Fixed body of an air-driven slide, 1,500 a year. x runs back from the front face, y from the slide's middle, z up from the base; mm, points as (y,z).
- Length 254. Slide sweeps y=±18.7 above z=38.4, ±17.4 down to z=28.7; below it an absorber and lug sweep y=−17.4 to 6.3, down to z=14.2.
- Two steel rails 3.6×7.4×253.5, backs at y=±21.4, centres z=34.5, lower edges bevelled 30°, each with a 4 mm round notch 0.7 deep at x=127; 2,900 N any way.
- Piston 20 H9 at (21.5,14.5), 8 bar. Front cap 20.94×20, O-ring 21.6 across, bush flange 1.5 thick, 22 mm circlip.
- Retract air enters behind at (34.5,6.5).
- Rear cover: spigot 19.9×7 with O-ring, in the bore; M4 at (−19,6), (4.5,6), (10.6,24.4), (36,18); 2 mm dowel (−10,6).
- Stop and blank, 14.3×25.9×7.9, in the −y side, x=96 and 131, either way round; M5 at z=6.6. The stop's finger reaches 12 past the pocket's floor, above z=17, into the absorber's way.
- Base: M5 places, pitch 10, five each from x=4.5, 54.5, 154.5; all with 7 H7 recesses, two threaded, three through.
- Two 4 mm switches.

Channel, bore, air duct and switch slots all run lengthwise, so I extrude the body in 6061-T6 and machine the seats, pockets and holes. The duct would otherwise be a 3 mm hole drilled 254 mm deep.

Only 3.0 to 3.6 mm of wall stands behind each rail. The seat's lower edge is therefore rolled over the rail's bevel, which needs no screw. Below the groove that staking leaves, the −y wall is 6.8 mm, and a 6.5 mm radius joins it to the trough floor.

The bore is honed to 20.02 mm, because 20 µm of anodising closes it by 0.02. The cap's seat is 21 mm behind a 22 mm circlip bore, so its 21.6 mm O-ring passes the groove untouched and then meets a 20° lead-in. A longer 20° lead-in at the rear serves the piston's seals.

A 2.5 mm cross drilling at x = 41 takes the retract air from duct to bore; a pressed ball closes its outer end. The through holes are counterbored 9 mm, so M5 heads stay below the trough floor.

The model, in FreeCAD:

```python
"""Housing."""

import math
import FreeCAD as App
import Part
from FreeCAD import Vector

CLOSED_GAP = 1.5  # by which the closed slide's front edge stands ahead of the housing
PITCH = {4: 0.7, 5: 0.8, 6: 1, 12: 1}
CLEAR = {4: 4.5, 5: 5.5}
RUN_OUT = 2.5  # pitches that a tap hole is drilled deeper than its thread
LEAD_IN, EDGE_BREAK = 0.3, 0.2
DOWEL_D, DOWEL_IN = 2, 5  # ISO 8734 m6: snug in H7, sliding in the other piece, shut in by both
DOWEL_ROOM = 0.7  # under a dowel's end
GRID = 10
FIRST_HOLE = 6  # from the slide's front edge
HOLE_SETS = (0, 50, 150)
MOUNT_M = 5
RECESS_D, RECESS_DEPTH = 7, 1.6
ACCESS_D = 9
THREAD_X = [FIRST_HOLE + start + GRID * i for start in HOLE_SETS for i in (0, 1)]
ACCESS_X = [FIRST_HOLE + start + GRID * i for start in HOLE_SETS for i in (2, 3, 4)]
BASE_SEAT_Z = 8.2  # the base's holes lie under those of the closed slide
HOUSING_L, HOUSING_H, HALF_W = 254, 39.6, 25
HOUSING_W = 66  # over the cylinder lobe
LOBE_Y = HOUSING_W - HALF_W
LOBE_Z, LOBE_R = 23, 17.5  # ledge and rounding of the lobe
EDGE_R = 0.5
SIDE_GROOVE_Z, SIDE_GROOVE_W, SIDE_GROOVE_DEPTH = 34, 3, 0.6
LIP_Y, CHANNEL_Y = 19.1, 18.2  # the walls above and below the rails
CHANNEL_Z = 28  # floor under the slide
TROUGH_Y, TROUGH_Z, TROUGH_R = 7, 13.6, 3.2  # way of the riding absorber
HAUNCH_R = 6.5  # root of the near wall
ANODISE_UM = 20  # all over, since the bore needs it
COAT_ROOM = ANODISE_UM / 1000  # the layer closes a hole by so much, so the bore and the base's recesses are cut larger
SLOT_D, SLOT_MOUTH, SLOT_CIRCLE_R, SLOT_ANGLES = 4.3, 3, 14.6, (42, 66)  # round slots for standard 4 mm proximity switches
CYL_Y, CYL_Z = 21.5, 14.5
BORE = 20  # H9, honed to Ra 0.4 and anodised
HONED_D = BORE + COAT_ROOM
CAP_X, CAP_L, CAP_BORE = 16, 20, 21  # narrower than the circlip's bore, so that the cap's O-ring passes the groove untouched
CIRCLIP_BORE, CIRCLIP_GROOVE_D, CIRCLIP_GROOVE_W = 22, 23, 1.1  # DIN 472, 22 x 1
RING_LEAD_ANGLE, RING_LEAD_L, RING_LEAD_R = 20, 1.2, 1  # ISO 3601-2 lead-in for the cap's O-ring, rounded into the seat
LEAD_TAPER = 2 * math.tan(math.radians(RING_LEAD_ANGLE))  # on the diameter, in every bore that a seal is pushed into
RING_LEAD_D = CAP_BORE + RING_LEAD_L * LEAD_TAPER
REAR_LEAD_L = 3  # lead-in at the bore's rear end, for the piston's seals and the spigot's O-ring
REAR_LEAD_D = HONED_D + REAR_LEAD_L * LEAD_TAPER
BORE_LEAD = 0.5
DUCT_Y, DUCT_Z, DUCT_D = 34.5, 6.5, 3  # takes retract air to the rod end
CROSS_X, CROSS_D = 41, 2.5
BALL_SEAT_D = 3.93
BALL_SEAT_DEPTH = 4.1
RACE_Y, RACE_Z = 17, 34.5  # the two rows of balls
RACE_GAP = 1.6
RAIL_T, RAIL_H = 3.6, 7.4
RAIL_Y = RACE_Y + RACE_GAP / 2  # the rails' faces
RAIL_BEVEL, RAIL_BEVEL_ANGLE = 1.8, 30  # the seat's lower edge is staked over it, and wedges the rail against the back and the lip
RAIL_NOTCH_D, RAIL_NOTCH_AT, TOOTH_L = 4, 5, 2.4  # the staking fills a notch at mid-length, from where rail and housing grow freely with heat
SEAT_R, SEAT_PLAY = 0.5, 0.06  # the seat's corners, and its play in height before staking
STAKE_Z = 29.4  # groove that the staking wheel leaves under each rail
SLIDE_TOP = 40
BUSH_FLANGE_T = 1.5
CAP_PLAY = 0.1
CAP_SEAT = CAP_X + CAP_L + BUSH_FLANGE_T + CAP_PLAY
COVER_L = 28
COVER_SCREW_M = 4
COVER_SCREW_L = 30
COVER_SINK = 5.5
COVER_SCREWS = [(-19, 6), (4.5, 6), (10.6, 24.4), (36, 18)]
COVER_DOWEL = (-10, 6)
POCKET_X, POCKET_STEP, POCKET_W, POCKET_H, POCKET_R = 96, 35, 14.4, 26, 5.5
POCKETS = (POCKET_X, POCKET_X + POCKET_STEP)
POCKET_DEPTH = 8
INSERT_T = POCKET_DEPTH - 0.1
INSERT_SCREW_M = 5
INSERT_SCREW_L = 10
INSERT_SCREW_Z = 6.6
INSERT_SINK = 5.3
POCKET_FLOOR_Y = POCKET_DEPTH - HALF_W
FRONT = Vector(-1, 0, 0)
BACK = Vector(1, 0, 0)
NEAR = Vector(0, -1, 0)
FAR = Vector(0, 1, 0)
DOWN = Vector(0, 0, -1)
UP = Vector(0, 0, 1)


def hole(shape, normal, points, d, depth, lead=0.0):
    """The shape with a hole at each point of a face with this normal, with a chamfer at its mouth."""
    inward = normal * -1
    for point in points:
        shape = shape.cut(Part.makeCylinder(d / 2, depth, point, inward))
        if lead:
            shape = shape.cut(Part.makeCone(d / 2 + lead, d / 2, lead, point, inward))
    return shape


def tap_drill(m):
    return round(m - PITCH[m], 1)


def tap_hole_depth(m, depth):
    return depth + RUN_OUT * PITCH[m]


def thread_depth(m, engaged):
    """Thread for a screw that goes in so far."""
    return math.ceil(2 * (engaged + 1.5 * PITCH[m])) / 2


def tapped(shape, normal, points, m, depth):
    shape = hole(shape, normal, points, m, depth)
    return hole(shape, normal, points, tap_drill(m), tap_hole_depth(m, depth))


def rounded_outline(corners):
    """A face in XY from corners (u, v) or (u, v, radius)."""
    points = [Vector(c[0], c[1], 0) for c in corners]
    bends = []
    for i, corner in enumerate(points):
        if len(corners[i]) == 2:
            bends.append((corner, None, corner))
            continue
        radius = corners[i][2]
        before = (points[i - 1] - corner).normalize()
        after = (points[(i + 1) % len(points)] - corner).normalize()
        half = before.getAngle(after) / 2
        reach = radius / math.tan(half)
        middle = corner + (before + after).normalize() * (radius / math.sin(half) - radius)
        bends.append((corner + before * reach, middle, corner + after * reach))
    edges = []
    for i, (start, middle, end) in enumerate(bends):
        edges.append(Part.LineSegment(bends[i - 1][2], start).toShape())
        if middle is not None:
            edges.append(Part.Arc(start, middle, end).toShape())
    return Part.Face(Part.Wire(edges))


def body_outline():
    """The outside of the housing: side grooves, and the lobe over the cylinder."""
    w, top, far = HALF_W, HOUSING_H, LOBE_Y
    z0, z1, deep = SIDE_GROOVE_Z, SIDE_GROOVE_Z + SIDE_GROOVE_W, SIDE_GROOVE_DEPTH
    groove = [(w, z0), (w - deep, z0 + deep), (w - deep, z1 - deep), (w, z1)]
    body = rounded_outline([(-w, 0, EDGE_R), (far, 0, EDGE_R), (far, LOBE_Z, EDGE_R), (w, LOBE_Z), *groove, (w, top, EDGE_R),
                            (-w, top, EDGE_R), *[(-y, z) for y, z in reversed(groove)]])
    centre = Vector(CYL_Y, CYL_Z, 0)
    side, crown = centre + Vector(LOBE_R, 0, 0), centre + Vector(0, LOBE_R, 0)
    middle = centre + Vector(1, 1, 0).normalize() * LOBE_R
    lobe = Part.Face(Part.Wire([
        Part.LineSegment(centre, side).toShape(),
        Part.Arc(side, middle, crown).toShape(),
        Part.LineSegment(crown, centre).toShape(),
    ]))
    return body, lobe


def switch_slot():
    """A slot's outline, open towards +x, from the cylinder's axis."""
    half = SLOT_MOUTH / 2
    neck = SLOT_CIRCLE_R + math.sqrt((SLOT_D / 2)**2 - half**2)
    low, high = Vector(neck, -half, 0), Vector(neck, half, 0)
    low_end, high_end = Vector(LOBE_R, -half, 0), Vector(LOBE_R, half, 0)
    return Part.Face(Part.Wire([
        Part.Arc(high, Vector(SLOT_CIRCLE_R - SLOT_D / 2, 0, 0), low).toShape(),
        Part.LineSegment(low, low_end).toShape(),
        Part.LineSegment(low_end, high_end).toShape(),
        Part.LineSegment(high_end, high).toShape(),
    ]))


TROUGH = [(TROUGH_Y, TROUGH_Z, TROUGH_R), (TROUGH_Y, CHANNEL_Z, TROUGH_R)]
SEAT_Y, SEAT_LOW, SEAT_HIGH = RAIL_Y + RAIL_T, RACE_Z - RAIL_H / 2, RACE_Z + RAIL_H / 2
BEVEL_SLOPE = math.tan(math.radians(RAIL_BEVEL_ANGLE))
BEAD_W = RAIL_Y + RAIL_BEVEL - CHANNEL_Y
STAKE_DEPTH = math.sqrt(BEAD_W**2 * BEVEL_SLOPE / 2 + SEAT_PLAY * (SEAT_Y - CHANNEL_Y))  # the groove gives the metal for the bead


def housing_profile():
    """The extruded profile, along x."""
    length = Vector(0, 0, HOUSING_L)
    bead = [(CHANNEL_Y, STAKE_Z - STAKE_DEPTH), (CHANNEL_Y + STAKE_DEPTH, STAKE_Z), (CHANNEL_Y, STAKE_Z + STAKE_DEPTH),
            (CHANNEL_Y, SEAT_LOW + BEAD_W * BEVEL_SLOPE), (CHANNEL_Y + BEAD_W, SEAT_LOW)]
    wall = [*bead, (SEAT_Y, SEAT_LOW, SEAT_R), (SEAT_Y, SEAT_HIGH, SEAT_R), (LIP_Y, SEAT_HIGH), (LIP_Y, SLIDE_TOP)]
    channel = rounded_outline([*[(-y, *rest) for y, *rest in reversed(wall)], (-CHANNEL_Y, TROUGH_Z, HAUNCH_R), *TROUGH,
                               (CHANNEL_Y, CHANNEL_Z, EDGE_R), *wall])
    body, lobe = body_outline()
    profile = body.extrude(length).fuse(lobe.extrude(length)).removeSplitter()
    profile = profile.cut(channel.extrude(length))
    for angle in SLOT_ANGLES:
        slot = switch_slot().extrude(length)
        slot.rotate(Vector(0, 0, 0), Vector(0, 0, 1), angle)
        slot.translate(Vector(CYL_Y, CYL_Z, 0))
        profile = profile.cut(slot)
    profile.rotate(Vector(0, 0, 0), Vector(1, 1, 1), 120)  # from XY to YZ
    profile = profile.cut(Part.makeCylinder(HONED_D / 2, HOUSING_L, Vector(0, CYL_Y, CYL_Z), BACK))
    return profile.cut(Part.makeCylinder(DUCT_D / 2, HOUSING_L, Vector(0, DUCT_Y, DUCT_Z), BACK))


def pocket_corners(x, bottom):
    """Outline (x, z) of a side pocket."""
    half = POCKET_W / 2
    return [(x - half, bottom), (x + half, bottom), (x + half, POCKET_H, POCKET_R), (x - half, POCKET_H, POCKET_R)]


def bore_edges(shape, x):
    """The circle around the cylinder's axis at x."""
    centre = Vector(x, CYL_Y, CYL_Z)
    return [e for e in shape.Edges if isinstance(e.Curve, Part.Circle) and e.Curve.Center.distanceToPoint(centre) < 0.01]


COVER_THREAD_DEPTH = thread_depth(COVER_SCREW_M, COVER_SCREW_L - COVER_L + COVER_SINK)
INSERT_THREAD_DEPTH = thread_depth(INSERT_SCREW_M, INSERT_SCREW_L - INSERT_T + INSERT_SINK)
CIRCLIP_X = CAP_X - CIRCLIP_GROOVE_W

housing = housing_profile()

# the teeth in the rails' notches
for y in (-CHANNEL_Y, CHANNEL_Y + TOOTH_L):
    housing = housing.fuse(Part.makeCylinder(RAIL_NOTCH_D / 2, TOOTH_L, Vector(HOUSING_L / 2, y, RACE_Z - RAIL_NOTCH_AT), NEAR))
housing = housing.removeSplitter()

# seat of the front cap
housing = hole(housing, FRONT, [Vector(0, CYL_Y, CYL_Z)], CIRCLIP_BORE, CAP_X, BORE_LEAD)
housing = hole(housing, FRONT, [Vector(0, CYL_Y, CYL_Z)], CAP_BORE, CAP_SEAT)
housing = hole(housing, FRONT, [Vector(CIRCLIP_X, CYL_Y, CYL_Z)], CIRCLIP_GROOVE_D, CIRCLIP_GROOVE_W)

# lead-in for the cap's O-ring
housing = housing.cut(Part.makeCone(RING_LEAD_D / 2, CAP_BORE / 2, RING_LEAD_L, Vector(CAP_X, CYL_Y, CYL_Z), BACK))
housing = housing.makeFillet(RING_LEAD_R, bore_edges(housing, CAP_X + RING_LEAD_L))

housing = hole(housing, FRONT, [Vector(0, DUCT_Y, DUCT_Z)], BALL_SEAT_D, BALL_SEAT_DEPTH, LEAD_IN)
housing = hole(housing, FAR, [Vector(CROSS_X, LOBE_Y, DUCT_Z)], BALL_SEAT_D, BALL_SEAT_DEPTH, LEAD_IN)
housing = hole(housing, FAR, [Vector(CROSS_X, LOBE_Y, DUCT_Z)], CROSS_D, LOBE_Y - CYL_Y)  # from the duct into the bore

# lead-in for the piston's seals and the spigot's O-ring
housing = housing.cut(Part.makeCone(HONED_D / 2, REAR_LEAD_D / 2, REAR_LEAD_L, Vector(HOUSING_L - REAR_LEAD_L, CYL_Y, CYL_Z), BACK))
housing = housing.makeFillet(RING_LEAD_R, bore_edges(housing, HOUSING_L - REAR_LEAD_L))

housing = tapped(housing, BACK, [Vector(HOUSING_L, y, z) for y, z in COVER_SCREWS], COVER_SCREW_M, COVER_THREAD_DEPTH)
housing = hole(housing, BACK, [Vector(HOUSING_L, *COVER_DOWEL)], DOWEL_D, DOWEL_IN + DOWEL_ROOM, LEAD_IN)

for x in POCKETS:
    pocket = rounded_outline(pocket_corners(x, -1)).extrude(Vector(0, 0, POCKET_DEPTH))
    pocket.rotate(Vector(0, 0, 0), Vector(1, 0, 0), 90)
    pocket.translate(Vector(0, POCKET_FLOOR_Y, 0))
    housing = housing.cut(pocket)
housing = tapped(housing, NEAR, [Vector(x, POCKET_FLOOR_Y, INSERT_SCREW_Z) for x in POCKETS], INSERT_SCREW_M, INSERT_THREAD_DEPTH)

housing = hole(housing, DOWN, [Vector(x - CLOSED_GAP, 0, 0) for x in THREAD_X + ACCESS_X], RECESS_D + COAT_ROOM, RECESS_DEPTH, EDGE_BREAK)
housing = hole(housing, UP, [Vector(x - CLOSED_GAP, 0, TROUGH_Z) for x in THREAD_X], MOUNT_M, TROUGH_Z)
access = [Vector(x - CLOSED_GAP, 0, TROUGH_Z) for x in ACCESS_X]
housing = hole(housing, UP, access, CLEAR[MOUNT_M], TROUGH_Z)
housing = hole(housing, UP, access, ACCESS_D, TROUGH_Z - BASE_SEAT_Z)

result = housing
Part.show(result)
```
